Design the wheel that tightens all five cords of a prosthetic hand at once. Half a turn should take up a few millimetres, in steps of 0.5 mm or less, and it must hold each step.

Heights count from the deck below, on the wheel's axis. The wheel rests 1.5 mm up and is pushed down to the deck to let cord out. There a cup, 17.4 mm in bore and 2.3 high, guides it. A spring, 9 mm outside, 0.7 wire, 5.4 long when fitted, starts 0.8 below the deck. The cords, 0.7 mm each, pass side by side between heights 2.4 and 6, past an 8 mm post 16 mm from the axis. Above 6 mm the cover can be shaped to suit, out to radius 12. A turning key enters from above with an 8 mm hexagon down to 5.5, held by an M3 screw in a 4 by 4 mm insert.

The cords turn the wheel back with 0.25 N·m at most. 400 a year, outdoors.

A drum would have to wind five cords, but a few millimetres need only a sideways push. So the middle is an eccentric, 14 mm across and 1.4 mm off the axis; half a turn moves it by 2.8 mm. It is 5 mm high between two flanges; five 0.7 mm cords fill only 3.5 mm of that, and the rest is for the push.

The holding is done by 24 saw teeth on the upper face, between radii 9 and 11. At 10 mm radius, 0.25 N·m is 25 N on their square flanks. They are 1.2 mm high, so the 1.5 mm push frees them. But the push also brings the upper flange down toward the cup's rim, and the five cords that cross there need 3.5 mm. A flange right above the cords, at 6 mm, would come down to 4.5, only 2.2 mm above the rim, and pinch them. So it lies at 7.4 mm and comes down to 5.9, which leaves the cords 3.6 mm.

That is 1.4 mm higher than the cords alone ask for, and two neighbours must follow. The cover's designer is asked to raise the cover over the wheel by 1.4 mm. The key's designer is asked to raise the key's head by as much, on a hexagon 1.4 mm longer, and to take an M3 screw 8 mm long instead of 6, so that it still fills the insert.

The lower flange is 17 mm, with 0.2 mm a side in its cup. A ring groove underneath holds the spring; the wall between it and the thin side of the cam is 0.8 mm. An 8.3 mm hexagon socket takes the key down to 5.5 mm, and its corners too leave at least 0.8 mm to the thin side of the cam. A 4 mm bore takes the insert.

Teeth, cam, groove and socket in one small piece suit sintered PA12, tumbled smooth for the cords.

The part in CadQuery (millimetres):

```python
"""Tension wheel."""

import math
import cadquery as cq

WHEEL_PUSH = 1.5  # pushed in so far, its teeth are free by 0.5, and the upper flange leaves the cords 3.6 over the cup's rim
WHEEL_LEVELS = (WHEEL_PUSH, 2.4, 7.4, 8.3, 9.5)  # lower flange, cam, upper flange, teeth, top: five cords lie side by side, with room for the push
WHEEL_D, WHEEL_HEX = 17, 8
CAM_D, CAM_THROW, CAM_ANGLE = 14, 1.4, 30  # an eccentric bends the cords aside: half a turn moves it by 2.8
WHEEL_TEETH, RATCHET_R = 24, (9, 11)  # a face ratchet: it clicks on clockwise and holds, 0.5 of cord a tooth at most
TOOTH_FOOT = 1.5
TOOTH_TIP = 0.4
WHEEL_SPRING, WHEEL_SPRING_SEAT = (0.7, 9, 5.4, 8.5), 0.8  # wire, outside, fitted and free length; depth in the deck
KEY_ANGLE = 30
SLIP = 0.3  # in all at the key's hexagon, a side round the spring
KEY_FOOT_Z = 5.5
INSERT_M3 = (4, 3, 4)


def polar(radius, angle, centre=(0, 0)):
    return (centre[0] + radius * math.cos(math.radians(angle)), centre[1] + radius * math.sin(math.radians(angle)))


CAM_AT = polar(CAM_THROW, CAM_ANGLE)


def wheel_teeth(play=0):
    """The upper flange and its saw teeth; with play, their room in the cover. The square flanks hold the cords' pull."""
    _, _, flange, foot, top = WHEEL_LEVELS
    inner, outer = RATCHET_R
    tooth = (
        cq.Workplane("YZ")
        .workplane(offset=inner - 3 * play)
        .polyline([(play, foot), (play, top), (-TOOTH_TIP - play, top), (-TOOTH_FOOT - play, foot)])
        .close()
        .extrude(outer - inner + 4 * play)
    )
    teeth = cq.Workplane("XY").workplane(offset=flange).circle(outer + 0.2 + 1.5 * play).extrude(foot - flange + play)
    for i in range(WHEEL_TEETH):
        teeth = teeth.union(tooth.rotate((0, 0, 0), (0, 0, 1), i * 360 / WHEEL_TEETH))
    return teeth


flange, cam, upper, foot, _ = WHEEL_LEVELS
wire, coil, fitted, _ = WHEEL_SPRING
teeth = wheel_teeth()
key_corner = (WHEEL_HEX + SLIP) / 2 / math.cos(math.radians(30))
key = (
    cq.Workplane("XY")
    .workplane(offset=KEY_FOOT_Z)
    .polyline([polar(key_corner, KEY_ANGLE + 60 * i) for i in range(6)])
    .close()
    .extrude(foot - KEY_FOOT_Z)
)
bore = cq.Workplane("XY").circle(INSERT_M3[0] / 2).extrude(foot)
spring = (
    cq.Workplane("XY")
    .circle(coil / 2 + SLIP)
    .circle(coil / 2 - wire - SLIP)
    .extrude(fitted - WHEEL_SPRING_SEAT)
)
wheel = (
    cq.Workplane("XY")
    .workplane(offset=flange)
    .circle(WHEEL_D / 2)
    .extrude(cam - flange)
    .union(cq.Workplane("XY").workplane(offset=flange).center(*CAM_AT).circle(CAM_D / 2).extrude(upper - flange))
    .union(teeth)
    .cut(key)
    .cut(bore)
    .cut(spring)
)

result = wheel
```
